One piece closes the top of a soap pump's cylinder, guides the stem and keeps stem and collar from coming off. With the cylinder's rim as zero, its mouth is 14.8 mm across, narrows downward by 0.6° a side and has a groove 0.32 mm deep from -2. The collar's neck, 23 mm across with an 18.1 mm hole, ends at -0.5 and must turn. The stem is 10 mm at -20.8 and narrows upward by 0.6° a side; its 12.4 mm flange must stop there, and it travels 10 mm down from that stop. At the bottom of the stroke the head's 11.6 mm boss reaches -4.3, and other parts of the head reach 2.2. The head's skirt, at least 23.7 mm inside, slides round the collar. Air must get past the stem. Loads are a 50 N pull and 1.6 N m of tilt; 300,000 a year.

Snapping into a groove and sliding on a stem both suit moulded PP. The plug is 0.2 mm tight in the mouth over 6.5 mm, and a 0.32 mm bead clicks into the groove to hold the pull.

Guiding needs length, so a sleeve reaches down to -20.8, where its end is the stem's top stop. Its bore is 15.5 mm long, which turns the 1.6 N m into about 104 N at each end. The bore tapers with the stem: 0.3 mm of play as moulded at rest and 0.5 mm at full stroke, which also lets the air through.

The head's boss needs room, so the top is a cup 12.8 mm across with its floor at -5.3, 1 mm below the boss's lowest point. A chamfer leads the boss in.

The flange is 23.3 mm across. It traps the collar's lip, and stands 0.15 mm proud of the neck, when that is central, to keep the head's skirt off its paint.

The model, in FreeCAD:

```python
"""Retainer. Origin: the underside of the flange. The sleeve tapers with the stem that it guides."""

import FreeCAD as App
import Part
from FreeCAD import Vector
from math import radians, tan

WALL, ROOT_R = 1.2, 0.4  # mouldings, and their inside corners
DRAFT = 0.6  # degrees, on moulded walls
PRESS = 0.2  # on the diameter of the press fits in PP
BEAD_RAMP = 2.2  # the lead-in of the snap, whose catch lies at 45 degrees
GUIDE_PLAY = 0.3
LEAD_IN = 0.3
STROKE = 10  # sweeps 1.5 mL
COLLAR_H = 14.5
COLLAR_Z = 54.3
NECK_H = 14
COLLAR_FLOAT = 0.5
MOUTH_BORE = 14.8
PISTON_Z = 51
PISTON_H = 10
STEM_D = 10
STEM_TOP = 96
STOP_T = 1.5
RETAINER_D, CUP_D, SLEEVE_T, BEAD, BEAD_DROP = 23.3, 12.8, 1, 0.32, 2
BOSS_GAP = 1  # under the head's boss at full stroke, so that the head can be pressed home
BOSS_H = 7
MOUTH_Z = COLLAR_Z + COLLAR_H + NECK_H + COLLAR_FLOAT
STOP_Z = PISTON_Z + PISTON_H
BOSS_Z = STEM_TOP - BOSS_H
CUP_FLOOR = BOSS_Z - STROKE - BOSS_GAP - MOUTH_Z  # under the retainer's flange
SLEEVE_END = STOP_Z + STOP_T - MOUTH_Z  # the top stop, under the retainer's flange


def drafted(d, length, draft=DRAFT):
    """The diameter that d reaches over a length of draft; a negative length narrows it."""
    return d + 2 * tan(radians(draft)) * length


def turned(*rows):
    """Sketches a half section through (diameter, height) rows and revolves it about z."""
    points = [(0, rows[0][1]), *[(d / 2, z) for d, z in rows], (0, rows[-1][1])]
    outline = Part.makePolygon([Vector(x, 0, z) for x, z in points + points[:1]])
    return Part.Face(outline).revolve(Vector(0, 0, 0), Vector(0, 0, 1), 360)


def taper(d, start, end, way=-1):
    """Rows of a drafted round that is d across at its start, and narrows (or, with way 1, widens) to its end."""
    return (d, start), (drafted(d, way * abs(end - start)), end)


def rims(part, z):
    """The round edges at a height, from the innermost to the outermost."""
    edges = [e for e in part.Edges if isinstance(e.Curve, Part.Circle)]
    return sorted((e for e in edges if abs(e.Curve.Center.z - z) < 0.01), key=lambda e: e.Curve.Radius)


def bead(d, height, z, way):
    """Rows of a snap bead on a diameter, or of its groove: a sloping catch from z, and a lead-in above it (way 1) or below (-1)."""
    return (d, z), (d + 2 * height, z + way * height), (d - height, z + way * (height + BEAD_RAMP))


under, guide = CUP_FLOOR - WALL, STEM_D + GUIDE_PLAY

retainer = turned((RETAINER_D, WALL), (RETAINER_D, 0), *taper(MOUTH_BORE + PRESS, 0, under))  # flange and plug
retainer = retainer.makeChamfer(LEAD_IN, [rims(retainer, WALL)[-1], rims(retainer, under)[-1]])
retainer = (
    retainer
    .fuse(turned(*bead(drafted(MOUTH_BORE + PRESS, -BEAD_DROP), BEAD, -BEAD_DROP, -1)))  # snap bead
    .fuse(turned(*taper(guide + 2 * SLEEVE_T, SLEEVE_END, under, 1)))  # sleeve
    .cut(turned(*taper(guide, SLEEVE_END, CUP_FLOOR), *taper(CUP_D, CUP_FLOOR, WALL, 1)))
    .removeSplitter()
)
retainer = retainer.makeFillet(ROOT_R, [rims(retainer, under)[0], rims(retainer, CUP_FLOOR)[-1]])
retainer = retainer.makeChamfer(2 * LEAD_IN, [rims(retainer, WALL)[0]])  # leads the head's boss in

result = retainer
Part.show(result)
```
